A wheel truing stand has a 12.7 mm plain shaft held endways by two of these parts, each turning with the shaft and pressing on a needle thrust bearing 23.8 mm in diameter. The end load is 640 N. To centre the stand, a mechanic must be able to release the part, slide the shaft through it and fix it again anywhere without marking the shaft. A light spring, 19 mm across, pushes on the other face. Measured from the shaft's axis, there is room to a radius of 25 mm, and 20 mm along the shaft. Yearly quantity: 4,800.

A set screw would mark the shaft and spoil fine adjustment, so I use a split clamp. The bore is 12.75 mm, a sliding fit, with a 1.5 mm slit on one side and an M5 × 14 socket screw of class 12.9 across it.

At 8 Nm the screw pulls with about 8 / (0.2 × 0.005) = 8,000 N. Counting only that force on both halves, at a friction of 0.1, the grip is 1,600 N against the 640 N needed. A class 8.8 screw would yield at this torque, so it must not be fitted instead.

The outside is 30 mm, so the face backs the whole bearing washer and leaves room for the screw 10.5 mm off the axis. The length of 13 mm leaves 2 mm on each side of the screw head's 9 mm counterbore. About 8.7 mm of M5 thread is engaged.

It is turned, drilled, tapped and slit from free-cutting steel 11SMnPb30, then blackened.

The part in FreeCAD (millimetres):

```python
"""Collar."""

import FreeCAD as App
import Part
from FreeCAD import Vector

EDGE = 0.5  # chamfer on turned ends
COLLAR_D, COLLAR_L, COLLAR_BORE, COLLAR_SLIT = 30, 13, 12.75, 1.5
CLAMP_D = 5
CLAMP_AT = 10.5
CLAMP_SEAT = 4.5
CLAMP_CLEAR = 5.5
CLAMP_BORE = 9

collar = Part.makeCylinder(COLLAR_D / 2, COLLAR_L, Vector(0, 0, -COLLAR_L / 2))
rims = [e for e in collar.Edges if isinstance(e.Curve, Part.Circle)]
collar = collar.makeChamfer(EDGE, rims)
collar = collar.cut(
    Part.makeCylinder(COLLAR_BORE / 2, COLLAR_L, Vector(0, 0, COLLAR_L / 2), Vector(0, 0, -1))
)
slit = Part.makeBox(
    COLLAR_D, COLLAR_SLIT, COLLAR_L, Vector(0, -COLLAR_SLIT / 2, -COLLAR_L / 2)
)
collar = collar.cut(slit)

along = Vector(0, 1, 0)
collar = (
    collar.cut(Part.makeCylinder(CLAMP_D / 2, 2 * COLLAR_D, Vector(CLAMP_AT, -COLLAR_D, 0), along))
    .cut(Part.makeCylinder(CLAMP_CLEAR / 2, COLLAR_D, Vector(CLAMP_AT, 0, 0), along))
    .cut(Part.makeCylinder(CLAMP_BORE / 2, COLLAR_D, Vector(CLAMP_AT, CLAMP_SEAT, 0), along))
)

result = collar
Part.show(result)
```
